Under a roller conveyor a gearmotor hangs between two upright plates. This cross member carries those plates and holds the conveyor's two side rails apart.
- The rails' inner faces stand 1,660 mm apart.
- There is room from 205 to 285 mm above the floor, below the rollers.
- The motor's axis lies 204 mm above the floor. The plates are 10 mm thick, end 80 mm behind that axis, and meet the member with edges that reach from 214 to 264 mm.
- The plates stand close to one rail.
- Chain pull lifts the motor with 2.7 kN, on a line up to 140 mm from the member's centre.
- All joints may be permanent. 90 are needed a year.

The chain pull acts beside the member, so it mainly twists it: 2.7 kN x 0.14 m = 378 N m. That calls for a closed section.

A 60 x 60 x 3 mm square tube encloses 57 x 57 mm, and its shear stress is 378,000 / (2 x 3,249 x 3) = 19 MPa. An open channel of the same wall would be far weaker in torsion.

The tube stands from 210 to 270 mm above the floor, inside the room given, and its flat side takes the full 50 mm edge of each motor plate. It is sawn to 1,660 mm, so that its square ends meet both rails and set their distance for welding. S235 is ample and welds easily. Paint follows with the finished frame.

CAD program (build123d, mm):

```python
"""Rail tie."""

import math
from build123d import *

TUBE_WALL = 4
LIGHT_WALL = 3
RAIL_Y = 830
LEG = 60
CUT = Mode.SUBTRACT
ACROSS = {"X": Plane.YZ, "Y": Plane.ZX, "Z": Plane.XY}
SIDES = (-1, 1)


def box_tube(axis, x, y, z, wall=TUBE_WALL, mitres=(0, 0)):
    """A hollow section about the origin. A mitre leans an end toward the next axis, about the centre line."""
    length, w, h = {"X": (x, y, z), "Y": (y, z, x), "Z": (z, x, y)}[axis]
    plane = ACROSS[axis]
    with BuildSketch(plane) as section:
        RectangleRounded(w, h, wall)
        Rectangle(w - 2 * wall, h - 2 * wall, mode=CUT)
    extrude(section.sketch, length / 2 + w * any(mitres), both=True)
    for s, angle in zip(SIDES, mitres) if any(mitres) else ():
        normal = (plane.z_dir - plane.x_dir * math.tan(math.radians(angle))) * s
        split(bisect_by=Plane(plane.z_dir * s * length / 2, z_dir=normal), keep=Keep.BOTTOM)


with BuildPart() as p:
    box_tube("Y", LEG, 2 * RAIL_Y, LEG, LIGHT_WALL)

result = p.part
```
